- Foot of the A-frame that takes a tractor's top link, bolted on top of a cross beam. One per machine, 1,500 a year.
- Datum: the beam's centre line and middle. Four M12 bolts stand on that line, 54 and 162 mm to each side, each tightened to 25 kN.
- The beam is 50.8 mm wide with 6 mm corner radii. A bar on its front, flush with its top, extends the seat to 35.4 mm ahead of the bolt line over 550 mm of length.
- A 50.8 mm square mast is welded on in the middle. Two braces of the same tube land from 199 to 270 mm to each side, and are closed once welded.
- The top link pulls forward with 2,600 N, 392 mm above this part's top.
- Outdoor use.

The top link tries to tip the A-frame forward, so the front edge matters most. I use a laser-cut S355 plate, 10 mm thick, 550 mm long and 63 mm wide.

It reaches 33 mm ahead of the bolts and heels on the front bar. The four bolts then hold 4 × 25 kN × 33 mm = 3.3 kNm against 2,600 N × 402 mm = 1.05 kNm. Stopping at the beam's own flat, 19.4 mm ahead, would hold 1.9 kNm.

Behind the bolts it extends 30 mm. The tubes are 25.4 mm to each side of the line, so there is a land for fillet welds of 7.6 mm in front and 4.6 mm behind. The length leaves a similar land beyond the brace feet.

The bolt holes are 13.5 mm. Two 8 mm holes under the braces let hot air out while those are welded shut.

CAD program (CadQuery, mm):

```python
"""Hitch base."""

from math import sqrt
import cadquery as cq

BOLT_HOLE = 13.5
TUBE = 50.8
EDGE_R = 2
MITRE_CUT = TUBE * sqrt(2)
BASE_L, BASE_T, BASE_BOLT_PITCH = 550, 10, 108
BASE_REAR, BASE_FRONT = 30, 33  # from the line of bolts: a land for the welds on both sides
BRACE_RISE = 245
VENT_D = 8
BRACE_RUN = BRACE_RISE - MITRE_CUT / 2  # of its centre line
BASE_BOLT_XS = [(k - 1.5) * BASE_BOLT_PITCH for k in range(4)]
VENT_XS = (-TUBE / 2 - BRACE_RUN, TUBE / 2 + BRACE_RUN)

result = (
    cq.Workplane("XY")
    .center(0, (BASE_FRONT - BASE_REAR) / 2)
    .rect(BASE_L, BASE_FRONT + BASE_REAR)
    .extrude(BASE_T)
    .edges("|Z")
    .fillet(EDGE_R)
    .faces(">Z")
    .workplane(origin=(0, 0, BASE_T))
    .pushPoints([(x, 0) for x in BASE_BOLT_XS])
    .hole(BOLT_HOLE)
    .faces(">Z")
    .workplane(origin=(0, 0, BASE_T))
    .pushPoints([(x, 0) for x in VENT_XS])
    .hole(VENT_D)  # vent the braces for welding
)
```
